This is the right wall of a cap press's swinging head. It carries half the pressing moment back to the pivot: 468 N m at 8 bar.

Points are (forward of the pivot axis, above the underside of the head's floor), in mm.

- Against its inner face: the floor, 8 thick, from −58 to 425 forward; a deck 69 to 74 high, from −54 to 73 forward; an upright bulkhead at 73.
- M5 screws for removable covers: (−24, 137), (277, 196), (334, 202), (445, 15).
- M6 handle screws: (464, 155), (478, 38).
- 22 mm push buttons: (435, 104), (305, 126).
- Heater socket with a 20 mm neck: (275, 43), with M3 screws 15 above and below.
- M20 conduit fitting: (−37, 107).

The covers' outer faces run through (−57, 147), (317, 215), (469, 221) and (499, 101). The wall must hide their edges. 150 a year.

One flat plate does three jobs here: beam, side cover and mounting panel. It is 4 mm S235, laser cut, welded to floor, deck and bulkhead, and powder coated with the head.

Set on edge, even thin plate is stiff. At the pivot the wall is 161 mm high, so without help from the floor it sees 468,000 / (4 x 161² / 6) = 27 MPa.

The outline stays outside the covers all the way round. In front it bulges to 524 mm from the pivot, 25 mm ahead of the panel's face, so the covers drop in between the walls and their cut edges are hidden.

All openings are cut with the outline: 5.5 mm for the cover screws, 6.6 for the handle, 22.3 for the buttons, 21 for the socket's neck and 20.5 for the conduit. Only the socket's two M3 holes need a further step. They are tapped in the plate, so the socket is screwed on from outside without nuts, and masked for coating.

CAD program (FreeCAD, mm):

```python
"""Right side plate, drawn lying on its inner face.

x runs backward from the pivot axis, so points ahead of it are negative. y runs up from the bench; the underside of the head's floor is at 419. z points outward.
"""

import FreeCAD as App
import Part
from FreeCAD import Vector
from math import cos, radians, sin

SIDES = (1, -1)
GLAND_HOLE = 20.5
SIDE_T = 4
FLOOR_Z = 419
HEAD_REAR = 55
BROW = [(-267, 630), (-312, 639), (-360, 646), (-410, 649), (-450, 648), (-474, 642), (-490, 627), (-503, 601), (-516, 565), (-523, 529), (-524, 492), (-519, 454), (-512, 428)]
CHIN = [BROW[-1], (-507, 421.5), (-498, FLOOR_Z)]
NAPE = (69, 567)
COVER_SCREWS = [(-277, 615), (24, 556)]
PANEL_SCREWS = [(-334, 621), (-445, 434)]
HANDLE_AT = (-471, 515.5)
HANDLE_PITCH = 117
HANDLE_LEAN = 7
HANDLE_HOLES = [(HANDLE_AT[0] + s * HANDLE_PITCH / 2 * sin(radians(HANDLE_LEAN)), HANDLE_AT[1] + s * HANDLE_PITCH / 2 * cos(radians(HANDLE_LEAN))) for s in SIDES]
BUTTON_AT, BUTTON_HOLE = (-435, 523), 22.3  # 22 mm device
RESET_AT = (-305, 545)  # on the right side
SOCKET_AT = (-275, 462)
SOCKET_PITCH = 30
SOCKET_HOLE = 21
HEAD_CONDUIT = (37, 526)  # behind the pivot, where the swing hardly changes the conduit's span


def drill(plate, d, points):
    """Holes right through the plate."""
    return plate.cut([Part.makeCylinder(d / 2, SIDE_T + 2, Vector(x, y, -1)) for x, y in points])


def side_plate():
    brow = Part.BSplineCurve()
    brow.interpolate([Vector(*p) for p in BROW])
    chin = Part.Arc(*[Vector(*p) for p in CHIN])
    lines = Part.makePolygon([Vector(*p) for p in (CHIN[-1], (HEAD_REAR + 3, FLOOR_Z), NAPE, BROW[0])])
    outline = Part.Wire([brow.toShape(), chin.toShape()] + lines.Edges)
    plate = Part.Face(outline).extrude(Vector(0, 0, SIDE_T))
    # the upright edge at the nape
    plate = plate.makeFillet(20, [max(plate.Edges, key=lambda e: e.CenterOfMass.x)])
    plate = drill(plate, 5.5, COVER_SCREWS + PANEL_SCREWS)
    plate = drill(plate, 6.6, HANDLE_HOLES)
    plate = drill(plate, BUTTON_HOLE, [BUTTON_AT])
    plate = drill(plate, SOCKET_HOLE, [SOCKET_AT])
    plate = drill(plate, 3, [(SOCKET_AT[0], SOCKET_AT[1] + s * SOCKET_PITCH / 2) for s in SIDES])  # M3
    return plate


plate = side_plate()
plate = drill(plate, GLAND_HOLE, [HEAD_CONDUIT])
plate = drill(plate, BUTTON_HOLE, [RESET_AT])

result = plate
Part.show(result)
```
